Datum: x back from the jack's face, y from the middle, z up from the bench; mm.

- Job: carry a telephone port, hold the jack in a keystone plate, and receive an insert with six contacts from the rear, wired once in place.
- Plate: opening 14.7 x 16.5; latching edges 19.3 to 19.8 apart on a rim at x 8.0 to 9.9. One finger frees it, under 30 N.
- Plug: 9.65 x 6.6, roof at z 16.25, stopped at x 8.6. Tab caught at x 2.4, in a notch stepped from 6.3 to 4.06 wide. Pull 89 N.
- Six springs, 0.45 wide at 1.02 pitch: tips at x 9.5, pressing up at z 11.4. They fold under the port, from x 1.35 and z 5.15.
- Insert: 19.4 wide between side walls, base z 5.1; its rear wall, from x 26.75, reaches down to z 1.2. Prongs 1.7 wide at y ±5.15, top z 8.1, with rear-facing barbs at x 3.4. Rear windows 1.9 x 1.3 at y ±7.1, z 3.4, x 26.7 to 27.9.
- Cover rests at z 11.4.
- Punch-down: 30 N a wire at x 22.75, out to y ±8.1.
- Dry rooms, UL 94 V-0; 500,000 a year.

The plate catch has to flex while the port stays rigid, and one ABS V0 moulding does both.

- The latch is rooted at x 25 and points forward, 20.4 mm long and 2.0 mm thick at its root. That length keeps it soft: I estimate 7 to 10 N, or at most 28 MPa. Its teeth lift about 1.3 mm, against 1.07 mm needed in the narrowest opening. Two fixed lugs hook the opposite edge.
- The tab's shoulders total 2.9 mm², so 89 N gives 31 MPa.
- A comb behind the port has 0.6 mm slots that guide the springs and stop their tips.
- Ledges and floor windows hold the insert's prongs; two pegs fill its rear windows.
- Ribs at y ±8.2 carry the outer punch-down blows to the bench.

Front and rear slides form the port, spring bay and shoulders. The nose is cored above and below the port, but the port's sides stay solid, 2.2 to 2.3 mm thick against about 1.2 mm elsewhere, and may show sink marks. Long faces have 0.5 degree of draft.

The model, in FreeCAD:

```python
"""Housing."""

import FreeCAD as App
import Part
from FreeCAD import Vector
from math import cos, radians, sin, tan

draft, wall, edge_r, inner_r = 0.5, 1.2, 0.3, 0.5
play, side_gap, catch_gap = 0.05, 0.1, 0.15      # at seats, each side of a fit, and behind a catch
lean = tan(radians(draft))
front_x, length, width, corner_r = 9.9, 27.9, 22.8, 1.2
inner_w = 19.6                                   # between the side walls
base_z, floor_z, rim_z = 1.2, 5.1, 11.4          # the tray's underside, floor and top edge
floor_t, anvil_y = 1.7, 8.2                      # the floor and two ribs take the punch-down to the bench
slope_x0, slope_x1, chin_r = 15.9, 20.4, 2.5
seam_x, seam_z, seam_w, seam_depth = 13.8, 9.2, 0.2, 0.05
peg_y = 7.1
peg_z = 3.4
peg_w = 1.7
peg_h = 1.1
hollow_x, apron_x = front_x + 1.5 * wall, length - wall
nose_w, nose_h, nose_l, nose_z = 14.6, 16.3, 11.4, 4.1  # at its root: the draft leaves 14.4 x 16.1 at the face
nose_top = nose_z + nose_h
plate_x = 8.0                                    # lugs and teeth bear on the plate here
lug_y, lug_z, lug_w, lug_h, lug_land = 4.3, nose_top - play, 3.4, 1.6, 0.4
latch_w, latch_tip, latch_root, latch_z = 7.6, 4.6, 25.0, 2.4  # forward-pointing latch
latch_t0, latch_t1, tooth_w, tooth_h, ramp_z = 1.4, 2.0, 2.4, 0.6, 2.0
latch_gap_w, finger_z, stop_w, stop_h = latch_w + 0.8, 0.2, 1.6, 0.2
latch_travel = 1.15                              # frees the teeth in the least span, not the lugs in the greatest
latch_top = latch_z + lean * (latch_root - latch_tip)
stop_z = latch_z + lean * (front_x - latch_tip) + latch_travel
port_w, port_h, port_l, port_z = 9.9, 6.85, 8.6, 9.4
catch_x, tab_w, tab_h, neck_w, neck_h = 2.4, 6.3, 1.6, 4.06, 2.9
pins, pin_pitch = range(1, 7), 1.02
port_top = port_z + port_h
bay_w, comb_slot, comb_mouth = 6.6, 0.6, 0.8     # room for the springs
comb_lead, comb_land, comb_rake = 0.5, 0.2, 1.9  # the teeth are pointed below and raked behind
divider_t, divider_h, divider_l = 0.32, 0.5, 4.0
channel_w, ledge_z = 12.4, 8.2                   # room for the insert's prongs
core_y, core_z, core_w, core_h = 5.2, 18.3, 1.8, 1.8  # pockets that thin the nose above the port
prong_y = 5.15
prong_w = 1.7
prong_tip = 1.9
barb_x = 3.4
strip_t = 0.45
fold_r = 1.5
fold_angle = 160
beam_l = 7.2
run_z = floor_z + play
fold_z, beam_rise = run_z + strip_t + fold_r, radians(180 - fold_angle)
tip_z = fold_z + (fold_r + strip_t) * cos(beam_rise) + beam_l * sin(beam_rise)


def pin_y(pin):
    return (pin - 3.5) * pin_pitch


def both_sides(half, middle=0):
    """A symmetric outline from the points of its right half."""
    return [(middle + u, v) for u, v in half] + [(middle - u, v) for u, v in reversed(half)]


def prism(points, vector):
    """A polygon extruded along a vector."""
    return Part.Face(Part.makePolygon(points + points[:1])).extrude(vector)


def slab(outline, y0, y1):
    """A side view, given by its (x, z) points, extruded from y0 to y1."""
    return prism([Vector(x, y0, z) for x, z in outline], Vector(0, y1 - y0, 0))


def block(plane, start, depth, u0, u1, v0, v1, taper=0):
    """A block on a rectangle given by its edges; it narrows along its depth, or widens if taper < 0."""
    inset = abs(depth) * tan(radians(taper))
    (a, da), (b, db) = sorted([(start, 0), (start + depth, inset)])
    wedge = Part.makeWedge(
        v0 + da, a, u0 + da, u0 + db, v0 + db,
        v1 - da, b, u1 - da, u1 - db, v1 - db,
    )
    # The wedge tapers along its Y axis: turn that to Z for "XY", to X for "YZ"
    turn = 120 if plane == "XY" else -120
    wedge.Placement = App.Placement(Vector(0, 0, 0), App.Rotation(Vector(1, 1, 1), turn))
    return wedge


def rounded_bar(root, w, h, r, depth):
    """A drafted bar on a rounded rectangle centred on root; it narrows towards -X."""
    inset = depth * lean
    u, v = h / 2 - r, w / 2 - r
    parts = [
        prism([Vector(-h / 2, -v, 0), Vector(h / 2, -v, 0),
               Vector(h / 2 - inset, -v, depth), Vector(inset - h / 2, -v, depth)], Vector(0, 2 * v, 0)),
        prism([Vector(-u, -w / 2, 0), Vector(-u, w / 2, 0),
               Vector(-u, w / 2 - inset, depth), Vector(-u, inset - w / 2, depth)], Vector(2 * u, 0, 0)),
    ]
    for x, y, angle in [(u, v, 0), (-u, v, 90), (-u, -v, 180), (u, -v, 270)]:
        corner = Part.makeCone(r, r - inset, depth, Vector(0, 0, 0), Vector(0, 0, 1), 90)
        corner.rotate(Vector(0, 0, 0), Vector(0, 0, 1), angle)
        corner.translate(Vector(x, y, 0))
        parts.append(corner)
    bar = parts[0].multiFuse(parts[1:]).removeSplitter()
    bar.rotate(Vector(0, 0, 0), Vector(0, 1, 0), -90)
    bar.translate(root)
    return bar


def body_form(across=width):
    """The drafted form of the tray's outside."""
    form = block("XY", base_z, nose_h, front_x, length, -across / 2, across / 2, draft)
    return form.makeFillet(corner_r, [e for e in form.Edges if e.BoundBox.ZLength > 1])


# Tray, its side walls sloping down to low rails
outline = [Vector(x, -width, z) for x, z in [
    (front_x + chin_r, base_z), (length, base_z), (length, floor_z), (slope_x1, floor_z),
    (slope_x0, rim_z), (front_x, rim_z), (front_x, base_z + chin_r),
]]
chin_mid = Vector(front_x + chin_r * (1 - cos(radians(45))), -width, base_z + chin_r * (1 - sin(radians(45))))
chin = Part.Arc(outline[-1], chin_mid, outline[0]).toShape()
side_view = Part.Face(Part.Wire(Part.makePolygon(outline).Edges + [chin]))
housing = side_view.extrude(Vector(0, 2 * width, 0)).common(body_form())
housing = housing.cut(block("XY", floor_z, nose_h, nose_l, length + 1, -inner_w / 2, inner_w / 2, -draft))
housing = housing.cut(block("XY", floor_z, -floor_z, apron_x, length + 1, -inner_w / 2, inner_w / 2, draft))

# cored from below
hollow = block("XY", base_z, floor_z - floor_t - base_z, hollow_x, apron_x - wall, -inner_w / 2, inner_w / 2, draft)
hollow = hollow.makeFillet(inner_r, [e for e in hollow.Edges if e.BoundBox.ZMax > base_z + inner_r])
housing = housing.cut(hollow)

# The seam on each side wall
seam = [(seam_x, 0), (seam_x, seam_z), (seam_x - (rim_z - seam_z), rim_z)]
groove = slab(seam + [(x - seam_w, z) for x, z in reversed(seam)], -width, width)
housing = housing.cut(groove.cut(body_form(across=width - 2 * seam_depth)))

# An anvil rib under each outermost wire
for y in (anvil_y, -anvil_y):
    housing = housing.fuse(
        block("XY", 0, floor_z - wall, hollow_x, apron_x - wall, y - wall / 2, y + wall / 2, -draft)
    )

# Two pegs that hold the insert's rear down
for y in (peg_y, -peg_y):
    peg = Part.makeBox(1.5 * wall + 0.1, peg_w, peg_h,
                       Vector(apron_x - wall / 2, y - peg_w / 2, peg_z - peg_h / 2))
    peg = peg.makeFillet(edge_r, [e for e in peg.Edges if e.BoundBox.XLength > wall])
    peg = peg.makeFillet(edge_r / 2, [e for e in peg.Edges if e.BoundBox.XMin > length])
    housing = housing.fuse(peg)

# Nose, and the two fixed lugs on it
nose = rounded_bar(Vector(nose_l, 0, nose_z + nose_h / 2), nose_w, nose_h, edge_r, nose_l)
lug_flat, lug_bow = lug_w / 2 - lug_h, lug_h * cos(radians(45))
lug_origin = Vector(plate_x - lug_land, lug_y, lug_z)
p0, p1, p2, p3, p4, p5 = [lug_origin + Vector(0, u, v) for u, v in [
    (-lug_w / 2, 0), (-lug_flat - lug_bow, lug_bow), (-lug_flat, lug_h),
    (lug_flat, lug_h), (lug_flat + lug_bow, lug_bow), (lug_w / 2, 0),
]]
lug_face = Part.Face(Part.Wire([
    Part.Arc(p0, p1, p2).toShape(),
    Part.LineSegment(p2, p3).toShape(),
    Part.Arc(p3, p4, p5).toShape(),
    Part.LineSegment(p5, p0).toShape(),
]))
lug = lug_face.revolve(lug_origin, Vector(0, -1, 0), 90).fuse(lug_face.extrude(Vector(lug_land, 0, 0)))
housing = housing.fuse(nose).fuse(lug).fuse(lug.mirror(Vector(0, 0, 0), Vector(0, 1, 0)))

# Latch: a tapered arm with a ramped tip, two teeth and a finger rib; a rib under the floor stops it
latch_l = latch_root - front_x
housing = housing.cut(
    block("YZ", front_x, latch_l, -latch_gap_w / 2, latch_gap_w / 2, 0, stop_z + stop_h, draft)
    .cut(block("YZ", front_x, latch_l, -stop_w / 2, stop_w / 2, stop_z, nose_z, -draft))
)
crest_x, root_z = plate_x - lug_land, latch_top - latch_t1
ramp_end = (crest_x - (crest_x - latch_tip) * tooth_h / ramp_z, tooth_h)
arm = slab([
    (latch_tip, ramp_z), ramp_end, (front_x, tooth_h), (front_x, finger_z), (nose_l, finger_z),
    (nose_l + wall, latch_z - latch_t0), (latch_root + 0.5, root_z), (apron_x - 0.1, base_z),
    (apron_x - 0.1, nose_z), (latch_root, nose_z), (latch_root, latch_top), (latch_tip, latch_z),
], -latch_w / 2, latch_w / 2)
root_edges = []
for edge in arm.Edges:
    middle = edge.CenterOfMass
    if abs(middle.x - latch_root) < 1 and abs(middle.y) < 1 and middle.z < stop_z:
        root_edges.append(edge)
housing = housing.fuse(arm.makeFillet(inner_r, root_edges))
for y in (latch_w / 2, tooth_w - latch_w / 2):
    housing = housing.fuse(slab([ramp_end, (crest_x, 0), (plate_x, 0), (plate_x, tooth_h)], y - tooth_w, y))

# Port, with the stepped notch whose shoulders catch the plug's tab
for cutter in (
    block("YZ", port_l, -port_l, -port_w / 2, port_w / 2, port_z, port_top, -draft),
    block("YZ", 0, catch_x, -tab_w / 2, tab_w / 2, port_top, port_top + tab_h),
    block("YZ", 0, catch_x, -neck_w / 2, neck_w / 2, port_top, port_top + neck_h),
    block("YZ", catch_x, nose_l, -tab_w / 2, tab_w / 2, port_top, nose_top - wall, -draft),
):
    housing = housing.cut(cutter)

# Cored from the rear: spring bay and prong channel, two pockets, and a recess behind the comb
for cutter in (
    block("YZ", nose_l, wall - nose_l, -channel_w / 2, channel_w / 2, floor_z, ledge_z, draft),
    block("YZ", nose_l, wall - nose_l, -bay_w / 2, bay_w / 2, ledge_z - wall, port_z + play, draft),
    rounded_bar(Vector(nose_l, core_y, core_z), core_w, core_h, inner_r, nose_l - wall),
    rounded_bar(Vector(nose_l, -core_y, core_z), core_w, core_h, inner_r, nose_l - wall),
    block("YZ", port_l + wall, 2 * wall, -channel_w / 2, channel_w / 2, port_z, port_top, -draft),
):
    housing = housing.cut(cutter)

# The comb guides each spring over its whole stroke and seats its tip; dividers part the folds
for pin in pins:
    slot = both_sides([(comb_mouth / 2, port_z), (comb_slot / 2, port_z + comb_lead), (comb_slot / 2, tip_z)],
                      pin_y(pin))
    housing = housing.cut(prism([Vector(port_l, y, z) for y, z in slot], Vector(wall, 0, 0)))
housing = housing.cut(slab(
    [(port_l + comb_land, port_z), (port_l + wall, port_z), (port_l + wall, port_z + comb_rake)],
    -pin_y(6), pin_y(6),
))
for pin in pins[:-1]:
    y = pin_y(pin + 0.5)
    housing = housing.fuse(
        block("YZ", wall, divider_l, y - divider_t / 2, y + divider_t / 2, floor_z, floor_z + divider_h, draft)
    )
for y in (prong_y, -prong_y):  # windows for the prongs' barbs
    housing = housing.cut(
        block("XY", base_z, ledge_z - wall - base_z, prong_tip - side_gap, barb_x + catch_gap,
              y - prong_w / 2 - side_gap, y + prong_w / 2 + side_gap)
    )

result = housing.removeSplitter()
Part.show(result)
```
